- Covers the space inside the left track of a pool robot, between the two wheels, and keeps the track from wandering outward.
- Datum: y forward from the rear axle, z up from the floor, x outward from the robot's mid-plane.
- Wheels: 96 mm diameter at y 0, z 54; 85 mm at y 248.5, z 48.5.
- Track: x 98.5 to 134.5. Its inner face lies at z 6 below; above, it falls from z 102 over the rear axle to 91 over the front one. An inner rib, 2.2 mm high, runs at x 114 to 118.
- Chassis: two bosses end at x 107.5, at y 72 and 185, z 53, with pilots for 3.5 mm screws.
- Load: the track's rib pushes outward with about 20 N when the robot is slewed on a dry deck.
- Seen from outside; sun, chlorine, knocks.
- 30,000 a year.

The plate must stop the rib without rubbing on the belt. Its rim therefore starts at x 119.2, 1.2 mm outside the rib, and stands 0.7 mm off the belt at that edge. The rib is 2.2 mm high, so about 1.5 mm of it meets the rim if the track drifts.

It is an open tray with a 2.5 mm wall, injection moulded in ASA, which keeps its colour in the sun. The rim leans 1 degree for the mould. Both ends follow the wheels with a little over 1 mm of air, and the face swells outward to meet the raised bands round them.

Two bosses, 12 mm across, reach in to the chassis at x 107.5. The screw heads sit deep inside them in 8 mm wells, so nothing stands proud. Behind the show face the inside corner has a radius of only 1 mm, because a thicker corner would leave a sink mark.

The model, in build123d:

```python
"""Left side plate. It is drawn as a right one and mirrored: in the result x runs to the robot's right, so the plate lies at negative x."""

import math
from build123d import *

DRAFT = 0.6
STEP_COVE = 1
CLEAR = 3.9
WHEELBASE, REAR_Z, FRONT_Z = 248.5, 54, 48.5
TRACK_T = 6
REAR_R, FRONT_R = REAR_Z - TRACK_T, FRONT_Z - TRACK_T
SPAN = math.hypot(WHEELBASE, REAR_Z - FRONT_Z)
TILT = -math.degrees(math.asin((REAR_Z - FRONT_Z) / SPAN))
PLATE_X, PLATE_IN, PLATE_T = 130.5, 119.2, 2.5  # side plates: face, inner edge, wall
PLATE_HORN = 21  # their horn over the rear wheel ends here in a land of 1.5
PLATE_SCREWS, PLATE_SEAT = ((72, 53), (185, 53)), 107.5


def tan(degrees):
    return math.tan(math.radians(degrees))


def polar(r, degrees, centre=(0, 0)):
    return centre[0] + r * math.cos(math.radians(degrees)), centre[1] + r * math.sin(math.radians(degrees))


def rect(x0, x1, y0, y1, r=0):
    return [(x0, y0, r), (x1, y0, r), (x1, y1, r), (x0, y1, r)]


def inset(corners, by):
    """The counter-clockwise outline (u, v, radius) with each side moved inward."""
    points, out = [Vector(*c[:2]) for c in corners], []
    for k, c in enumerate(corners):
        a, b = (points[k] - points[k - 1]).normalized(), (points[(k + 1) % len(points)] - points[k]).normalized()
        p = points[k] + Vector(-a.Y - b.Y, a.X + b.X) * (by / (1 + a.dot(b)))
        r = c[2] if len(c) > 2 else 0
        out.append((p.X, p.Y, max(r - math.copysign(1, a.cross(b).Z) * by, 0.3) if r else 0))
    return out


def sketch(corners, plane=Plane.XY):
    """A face through corners (u, v) or (u, v, radius)."""
    points, turns = [Vector(*c[:2]) for c in corners], []
    for k, c in enumerate(corners):
        p, r = points[k], c[2] if len(c) > 2 else 0
        a, b = (points[k - 1] - p).normalized(), (points[(k + 1) % len(points)] - p).normalized()
        half = math.acos(max(a.dot(b), -1)) / 2
        turns.append((p + a * (r / math.tan(half)), p + (a + b).normalized() * (r / math.sin(half) - r), p + b * (r / math.tan(half))) if r else (p,))
    edges = []
    for turn, following in zip(turns, turns[1:] + turns[:1]):
        edges += [Edge.make_three_point_arc(*turn)] if len(turn) > 1 else []
        edges.append(Edge.make_line(turn[-1], following[0]))
    return plane * Face(Wire(edges))


def lofted(faces, ruled=True):
    return Solid.make_loft([f.outer_wire() for f in faces], ruled)


def prism(corners, start, end, draft=0, plane=Plane.XY, true_at=None):
    """The outline drawn from start to end along the plane's normal, narrowing by draft; it has its size at start, or at true_at."""
    if not draft:
        return Solid.extrude(sketch(corners, plane.offset(start)), plane.z_dir * (end - start))
    zero, way = start if true_at is None else true_at, math.copysign(1, end - start)
    return lofted([sketch(inset(corners, (at - zero) * way * tan(draft)), plane.offset(at)) for at in (start, end)])


def across(corners, x0, x1, draft=0):
    """An outline in y and z, drawn along x."""
    return prism(corners, x0, x1, draft, Plane.YZ)


def block(x0, x1, y0, y1, z0, z1):
    return prism(rect(min(x0, x1), max(x0, x1), y0, y1), z0, z1)


def peg(at, way, d, length, draft=0):
    """A round pin, boss or hole of diameter d at its start, narrowing by draft."""
    plane = Plane(at, z_dir=way)
    return Solid.make_cone(d / 2, d / 2 - length * tan(draft), length, plane) if draft else Solid.make_cylinder(d / 2, length, plane)


def turned(corners, plane=Plane.XY):
    """A section (r, z) revolved about the plane's normal."""
    return plane * Solid.revolve(sketch(corners, Plane.XZ), 360, Axis.Z)


def axis_x(x, y, z, side=1, angle=0):
    """A plane whose normal points to that side, turned by angle from +y toward +z."""
    return Plane((x, y, z), x_dir=(0, *polar(1, angle)), z_dir=(side, 0, 0))


def cut(*solids):
    add([s for shape in solids for s in shape.solids()], mode=Mode.SUBTRACT)


def grow(*solids):
    add([s for shape in solids for s in shape.solids()])


def creases(shape, hollow, where=None, least=30):
    """The shape's inside corners, or its outside ones: the edges at which its faces turn by more than least degrees, and whose middle lies where it says."""
    sides, found = {}, ShapeList()
    for face in shape.faces():
        for edge in face.edges():
            sides.setdefault(edge, []).append(face)
    for edge, faces in sides.items():
        if where is None or where(edge @ 0.5):
            a, b = (face.normal_at(edge @ 0.5) for face in (faces[0], faces[-1]))
            if a.get_angle(b) > least and (a.cross(b).dot(edge % 0.5) < 0) == hollow:
                found.append(edge)
    return found


def rounded(shape, radius, where=None, least=30):
    """The shape with a radius on its outside corners."""
    return shape.solid().fillet(radius, creases(shape, False, where, least))


def oval(a, b, plane, points=16):
    """An ellipse with its seam at +y."""
    corners = [(a * math.sin(t), b * math.cos(t)) for t in (math.tau * n / points for n in range(points))]
    return Face(Wire([plane * Edge.make_spline(corners, periodic=True, parameters=list(range(points + 1)))]))


def plate_form(depth=0, cove=0):
    """The right side plate as a full body, that deep; as its hollow, it has a cove where face and rim meet."""
    gap, edge = 0.7, lambda y: 2 * REAR_Z - TRACK_T + 2 * y * tan(TILT) - 0.7
    outline = [(27, TRACK_T + gap), (221, TRACK_T + gap), (221, edge(221)), (PLATE_HORN, edge(PLATE_HORN))]
    face = block(PLATE_IN - 5 - depth, PLATE_X - depth, 0, WHEELBASE, 0, 110)
    swell = lofted([oval(a, b, axis_x(x - depth, 126, 10)) for a, b, x in ((88, 26, PLATE_X - 0.6), (70, 16, PLATE_X + 1.4), (40, 6, PLATE_X + 2.6))], False)
    form = face + swell
    wheels = []
    for y, z, r in ((0, REAR_Z, REAR_R), (WHEELBASE, FRONT_Z, FRONT_R)):
        form += turned([(r - 1, PLATE_X - 4 - depth), (r + 18, PLATE_X - 4 - depth), (r + 18, PLATE_X - 1 - depth), (r + 7, PLATE_X + 3.8 - depth, 6), (r - 1, PLATE_X + 3.2 - depth)], axis_x(0, y, z))
        rim, low, top = r + 1 + depth, PLATE_IN - 10, PLATE_X + 3.6 - depth
        wheels.append(turned([(0, low), (rim, low), (rim + (top - low) * tan(1), top, cove), (rim + 3, top + 0.2), (0, top + 3)], axis_x(0, y, z)))
    form &= across(inset(outline, depth), PLATE_IN - 2 - depth, 140, 1)
    if cove:
        form = rounded(form, cove, lambda p: p.X > PLATE_X - depth - 1 and 30 < p.Y < 217 and not 10 < p.Z < 88, 40)
    return form - wheels


def make_right_side_plate():
    with BuildPart() as plate:
        add(plate_form())
        cut(plate_form(PLATE_T, STEP_COVE), block(100, PLATE_IN, 0, 260, 0, 110))
        grow(*(peg((PLATE_SEAT, y, z), (1, 0, 0), 12, PLATE_X - 1 - PLATE_SEAT, -DRAFT) for y, z in PLATE_SCREWS))
        cut(*(turned([(0, PLATE_SEAT), (CLEAR / 2 + 0.2, PLATE_SEAT), (CLEAR / 2 + 0.2, PLATE_SEAT + PLATE_T), (4, PLATE_SEAT + PLATE_T), (4.3, 136), (0, 136)], axis_x(0, y, z)) for y, z in PLATE_SCREWS))
    return plate.part


with BuildPart() as plate:
    add(make_right_side_plate().mirror(Plane.YZ))

result = plate.part
```
